Between a glass-filled nylon propeller and its M6 lock nut, this part spreads the clamp that carries 1.5 N m of drive and 50 N of lift on a drone used outdoors. The hub is 22 mm across, the 6 mm shaft stands 10.5 mm out of it, and the nut is 7 mm high, 10 mm across flats and tightened to 4 N m. It spins at up to 8,500 rpm, so it must run true, and eighty are needed a year.

Four newton metres on an M6 thread clamps with about 4/(0.2 x 0.006) = 3.3 kN. On a seat 20 mm across that is about 12 MPa on the nylon, which it can bear for long. The bare nut would press several times harder.

The height follows from the shaft: one thread pitch, 1 mm, should stand out past a lock nut, so 10.5 - 7 - 1 = 2.5 mm is left for the washer. At 3.5 mm the nut's top would come level with the shaft's end, 1 mm short of what it needs: the shaft's 0.6 mm end chamfer would lie inside the locking ring, which would grip only part of its depth. A nut that works loose lets the propeller fly off.

The lower height costs some spread, and the 12 MPa is an average. Taken at 45 degrees from the nut's 10 mm face, the clamp reaches 15 mm across under the washer, and presses there with about 3,300/141 = 23 MPa. The glass-filled nylon bears that too, and it is about a third of the bare nut's pressure.

It is turned from 6061-T6, so the bore and outside are concentric and it adds no imbalance. The bore is 6.1 mm for the 6 mm shaft. The rim is 1.5 mm thick, and from there a cone rises to a 12 mm flat, just wider than the nut's corners, which saves spinning mass where the load is low. Edges at the bore are broken by 0.3 mm, and black anodising protects it in the rain.

The part in build123d (millimetres):

```python
"""Propeller washer."""

from build123d import *

WASHER_D, WASHER_RIM, WASHER_H, WASHER_TOP_D, WASHER_BORE, WASHER_EDGE = 20, 1.5, 2.5, 12, 6.1, 0.3  # the height lets the shaft stand one pitch out of the nut


def turned(*points):
    """The section of a solid of revolution about z, from its (radius, height) corners."""
    with BuildSketch(Plane.XZ) as section:
        Polygon(*points, align=None)
    return section.sketch


r, bore, e = WASHER_D / 2, WASHER_BORE / 2, WASHER_EDGE
with BuildPart() as washer:
    revolve(turned((bore + e, 0), (r, 0), (r, WASHER_RIM), (WASHER_TOP_D / 2, WASHER_H), (bore + e, WASHER_H), (bore, WASHER_H - e), (bore, e)), Axis.Z)

result = washer.part
```
